Two uprights carry the upper body of a wheeled indoor robot. Design one upright that serves on either side.

- It stands between a floor plate and a shoulder plate, 650 mm apart. Each plate has two 5.5 mm holes for it, 20 apart fore and aft.
- The pair stands 90 between centres; the harness needs 65 clear between them.
- M4 attachments, heights from the lower end: a bracket on the outer side at 112, with two screws 20 apart; cable combs on the back at 260 and 380; the neck's plate on the back at 570 and 640. These heights are set at assembly.
- Cover screws, M4, pass right through from back to front at 290 and 510.
- Worst loads on each: 300 N of compression or 200 N of pull, from a hand resting on one shoulder; 60 N level, fore or aft, 690 above the lower end, from a push at one shoulder.
- Quantity: 200 a year.

Several attachments are set in height at assembly, so I want slots rather than drilled rows. A 20 x 40 mm aluminium profile with 6 mm slots gives them on every side. Its two cores are 20 mm apart, which matches the end plates. At 20 mm wide, the pair leaves 70 mm for the harness.

The 40 mm side runs fore and aft, along the push. 60 N x 0.69 m = 41 N m, and the section's modulus is about 2,500 mm³, so the stress is about 17 MPa. The tip moves about 2 mm, and that stiffness is what the size buys.

The profile is sawn to 650 mm. Both cores are tapped M5, 14 mm deep, at each end, so the plates screw straight on without corner pieces. Two 4.5 mm holes through the 40 mm depth pass the cover screws. Both ends are alike in their threads, and the piece is the same for left and right.

The part in build123d (millimetres):

```python
"""Spine."""

from build123d import *

MOUNT_Z = (330, 550)
WHEEL_D = 125
AXLE_Z = WHEEL_D / 2
DRIVE_H = 45
FLOOR_Z = AXLE_Z - DRIVE_H / 2  # top of the floor plate
SPINE_W = 20
SPINE_D = 40
SPINE_L = 650
GROOVE = [(3.1, 0), (3.1, 1.6), (5.4, 1.6), (5.4, 3.7), (3.1, 6)]  # half width, depth
SPINE_VOID = [(8.3, 3.1), (6, 3.1), (3.1, 6)]
CORE_Y, SPINE_THREAD = 10, 14
TAP = {2: 1.6, 2.5: 2.05, 3: 2.5, 4: 3.3, 5: 4.2}
CLEAR = {2: 2.4, 2.5: 2.9, 3: 3.4, 4: 4.5, 5: 5.5}
DOWN = (Align.CENTER, Align.CENTER, Align.MAX)
CUT = Mode.SUBTRACT


def frame(origin, z, x):
    return Location(Plane(origin, x_dir=x, z_dir=z))


def drill(d, depth):
    """A hole down from each of the current locations."""
    Cylinder(d / 2, depth, align=DOWN, mode=CUT)


def spine_corners():
    """The outline of the profile, counter-clockwise, and its void."""
    x, y = SPINE_W / 2, SPINE_D / 2
    groove = [(-w, d) for w, d in GROOVE] + GROOVE[::-1]
    side = [(x - 0.6, -y), (x, 0.6 - y), *[(x - d, c + w) for c in (-CORE_Y, CORE_Y) for w, d in groove], (x, y - 0.6), (x - 0.6, y), *[(-w, y - d) for w, d in groove]]
    void = [(a, -b) for a, b in SPINE_VOID[::-1]] + SPINE_VOID
    return side + [(-a, -b) for a, b in side], void + [(-a, -b) for a, b in void]


outline, void = spine_corners()
with BuildPart() as spine:
    with BuildSketch():
        Polygon(*outline, align=None)
        Polygon(*void, align=None, mode=CUT)
        with GridLocations(0, 2 * CORE_Y, 1, 2):
            Circle(TAP[5] / 2, mode=CUT)
    extrude(amount=SPINE_L)
    with Locations(*[frame((0, y, z), (0, 0, way), (1, 0, 0)) for y in (-CORE_Y, CORE_Y) for z, way in ((0, -1), (SPINE_L, 1))]):
        drill(5, SPINE_THREAD)  # M5
    with Locations(*[frame((0, 0, z - FLOOR_Z), (0, 1, 0), (1, 0, 0)) for z in MOUNT_Z]):
        Hole(CLEAR[4] / 2)

result = spine.part
```
